Air fittings are screwed into the plastic cylinder of a valve actuator, and plastic threads would wear out. A threaded insert is to be moulded into each of two bosses.

- Thread G1/8, for fittings with about 8 mm of thread and a flat sealing ring under the collar.
- The boss is 18 mm across, and its face is the datum. The insert must end flush with it. Up to 13 mm of depth is free.
- Tightening torque to 1.5 Nm, repeated; air to 8 bar; hoses tug at the fitting.
- The insert must be locked in the moulding against pull and turning.
- Indoors, wiped down wet, to 50 °C.

Quantity: 12,000 a year.

A small threaded bush that gets wet outside is a bar-turning job, and 303 stainless steel cuts well and doesn't rust under wiping.

At 12 mm long it takes the whole thread of the fitting with room to spare. The main diameter is 13 mm, which leaves 1.6 mm of metal outside the G1/8 thread and 2.5 mm of plastic in the boss.

Two features hold it against pull. The last 1.5 mm at the face is reduced to 11.4 mm, so plastic closes over the shoulder. A groove 2 mm wide, also 11.4 mm at its root, fills with plastic further in; it still leaves 0.8 mm of metal outside the thread. Against turning, the 13 mm surface is knurled on the lathe; it is drawn plain. The mouth opens to 10.3 mm with a 45° chamfer to start the fitting.

The model, in OpenSCAD:

```openscad
// Port insert. It stands on its inner end, z = 0; its mouth, at z = INSERT_L, is flush with the boss's face.

$fn = 96;

PORT_THREAD = 9.73;
PORT_MOUTH_D = 10.3;
INSERT_NOSE_D = 11.4;
INSERT_D = 13;
INSERT_L = 12;

INSERT_GROOVE_Z = 4;  // keys it in the boss
INSERT_GROOVE_W = 2;

// Round piece from the corners (diameter, height) of its half section.
module turned(points) {
    rotate_extrude()
        polygon([for (p = points) [p[0] / 2, p[1]]]);
}

turned([
    [PORT_THREAD, INSERT_L - (PORT_MOUTH_D - PORT_THREAD) / 2],
    [PORT_MOUTH_D, INSERT_L],
    [INSERT_NOSE_D, INSERT_L],
    [INSERT_NOSE_D, INSERT_L - 1.5],
    [INSERT_D, INSERT_L - 1.5],
    [INSERT_D, INSERT_GROOVE_Z + INSERT_GROOVE_W],
    [INSERT_NOSE_D, INSERT_GROOVE_Z + INSERT_GROOVE_W],
    [INSERT_NOSE_D, INSERT_GROOVE_Z],
    [INSERT_D, INSERT_GROOVE_Z],
    [INSERT_D, 0],
    [PORT_THREAD, 0]
]);
```
